This part is the front of an upright rack power strip, 1791 mm long. It carries outlets and breakers during wiring, then closes over a rear channel. Datum: foot, centre line, front face; y up, mm.
- Channel 53.6 wide, edges 2 behind the face. Flush M3 side screws, small 90° heads 4.6 across, 9 behind the face at y 15, 307.1, 487.5, 630, 875, 1160.1, 1340.5, 1610; top cap's at 1777.
- Outlet groups at y 154.7, 307.1, 459.5, 1007.7, 1160.1, 1312.5: a block 41.4 wide from 15.2 above to 17.5 below, another 53 wide from there to 120.7 below.
- Plates 53.6 wide, flush or proud: 104 long at y 551 and 1404, 207 long at 762; side screws 9 deep, ±40 and ±90 from their middles.
- Tongue 16 x 1.5 at y 3.75.
- M3 screws (±21, 1708); M3 studs (±11.5, 1559 and 1581); M4 earth stud (0, 1620), its lugs on bare metal inside; M4 clinch nut (−18, 1777).
- Outlet loads: 150 N push, 100 N pull.
- 20,000 a year.

The cover has to be open over most of its length and still hold the outlets. I fold it from 1 mm galvanised steel, powder coated, into a U 56 mm wide: the 53.6 mm channel, 0.2 mm of play a side for the coat, and two sheet thicknesses. Inside, the coat is masked off 10 mm across round the earth stud, so that the lug's toothed washer, 8 mm across, beds on bare metal.

The plates and the wide outlet blocks need almost the full width, so their openings run 3 mm deep, right through the 2 mm outer bends. They are trimmed after folding, which keeps their edges straight. The sides are 18.5 mm deep, so 15.5 mm of each runs past every opening and ties the cover together. The side screws sit in that band, 9.5 mm from its free edge, in countersinks that leave the heads flush.

Between neighbouring groups a land 16.1 mm high remains for the outlets to clamp on. Outlet openings have 0.2 mm of play at their ends, plate openings 0.4 mm. The slot at the foot gives the tongue 0.45 mm all round.

CAD program (CadQuery, mm):

```python
"""Front cover."""

import cadquery as cq

LENGTH = 1791
WIDTH = 56
SEAM = 18.5
T, BEND_R = 1, 1  # galvanised sheet and its inside radius
PLAY = 0.2  # between nested sheets, for the powder coat
OPENING_DEEP = 3  # the long openings run right through the cover's bends
END_PLAY, CUT_PLAY = 0.4, 0.9  # CUT_PLAY: across a window for a bought part or a tongue
SCREW = 3
CLEAR = 3.25
SINK_D, SINK_ANGLE, SIDE_SCREW_DEPTH = 4.6, 90, 9
SIDES = (-1, 1)
CAP_T = 1.5
CAP_SCREW_IN = 14
FOOT, TONGUE_W = 3, 16
BANKS = (1312.5, 459.5)
GROUP_PITCH = 152.4
GROUPS = [bank - i * GROUP_PITCH for bank in BANKS for i in range(3)]
ROW_PITCH = 34
ROWS = [-34.5 - i * ROW_PITCH for i in range(3)]
C19_GROOVE = (36, 28)
GANG_TOP = ROWS[0] + ROW_PITCH / 2
CUPS_ENDS = (ROWS[2] - ROW_PITCH / 2, GANG_TOP)
WALL = 1.2
C19_LATCH_END = C19_GROOVE[0] / 2 + 1.5
C19_WINDOW = (2 * (C19_LATCH_END + WALL + PLAY), C19_GROOVE[1] + 2 * (WALL + PLAY))
GANG_WINDOW = (CUPS_ENDS[0] - WALL - PLAY, GANG_TOP + PLAY)
HOODS = [bank + 91.5 for bank in BANKS]
HOOD_L = 104
HOOD_SCREW_Y = 40
DISPLAY_Y, DISPLAY_L, DISPLAY_SCREW_Y = 762, 207, 90
CLINCH_D = 5.4
STUD_D = 4
EARTH_POINT = (-18, 1777)  # plain hole for an M4 clinch nut, which takes a bonding lead to the rack
TERMINAL_Y = 1708
TERMINAL_SCREW_X = 21
COVER_STUD = (0, 1620)
CT_X = 11.5
CT_Y = 1570
CT_PITCH = 22
CT_STUDS = [(i * CT_X, CT_Y + j * CT_PITCH / 2) for i in SIDES for j in SIDES]


def bar(width, depth, top, r):
    """A full-length bar below the height top, its two upper long edges rounded."""
    return (
        cq.Workplane("XY")
        .box(width, LENGTH, depth, centered=(True, False, False))
        .translate((0, 0, top - depth))
        .edges("|Y and >Z")
        .fillet(r)
    )


def channel(width, depth, t=T, r=BEND_R):
    """A U channel of these outside sizes, its web's outer face on z = 0 and its legs below."""
    return bar(width, depth, 0, r + t).cut(bar(width - 2 * t, depth - t, -t, r))


def span(width, ends):
    """A cutter on the centre line between two heights."""
    return (
        cq.Workplane("XY")
        .center(0, sum(ends) / 2)
        .rect(width, abs(ends[1] - ends[0]))
        .extrude(-OPENING_DEEP)
    )


SEAM_SCREW_YS = [15, GROUPS[4], BANKS[1] + 28, 630, 875, GROUPS[1], BANKS[0] + 28, 1610]
HOOD_SCREW_YS = [hood + s * HOOD_SCREW_Y for hood in HOODS for s in SIDES]
DISPLAY_SCREW_YS = [DISPLAY_Y + s * DISPLAY_SCREW_Y for s in SIDES]
WING_SCREW_YS = [LENGTH - CAP_SCREW_IN]
COVER_SCREW_YS = SEAM_SCREW_YS + HOOD_SCREW_YS + DISPLAY_SCREW_YS + WING_SCREW_YS
BAYS = [(y - size / 2 - END_PLAY, y + size / 2 + END_PLAY) for y, size in [(DISPLAY_Y, DISPLAY_L)] + [(y, HOOD_L) for y in HOODS]]
OPENINGS = BAYS + [(y + GANG_WINDOW[0], y + GANG_WINDOW[1]) for y in GROUPS]
C19_OPENINGS = [(y + GANG_WINDOW[1] - 1, y + C19_WINDOW[1] / 2) for y in GROUPS]
FOOT_SLOT = (TONGUE_W + CUT_PLAY, CAP_T + CUT_PLAY)
COVER_HOLES = {CLEAR: [(s * TERMINAL_SCREW_X, TERMINAL_Y) for s in SIDES], STUD_D: [COVER_STUD], SCREW: CT_STUDS, CLINCH_D: [EARTH_POINT]}

cover = channel(WIDTH, SEAM)
for ends in OPENINGS:
    cover = cover.cut(span(WIDTH, ends))
for ends in C19_OPENINGS:
    cover = cover.cut(span(C19_WINDOW[0], ends))
cover = cover.cut(
    cq.Workplane("XY").center(0, FOOT + CAP_T / 2).rect(*FOOT_SLOT).extrude(-OPENING_DEEP)
)
for d, places in COVER_HOLES.items():
    cover = cover.cut(
        cq.Workplane("XY").pushPoints(places).circle(d / 2).extrude(-OPENING_DEEP)
    )
for s in SIDES:
    side = cq.Plane(origin=(s * WIDTH / 2, 0, -SIDE_SCREW_DEPTH), xDir=(0, 1, 0), normal=(s, 0, 0))
    cover = (
        cover.copyWorkplane(cq.Workplane(side))
        .pushPoints([(y, 0) for y in COVER_SCREW_YS])
        .cskHole(CLEAR, SINK_D, SINK_ANGLE, depth=T)
    )

result = cover
```
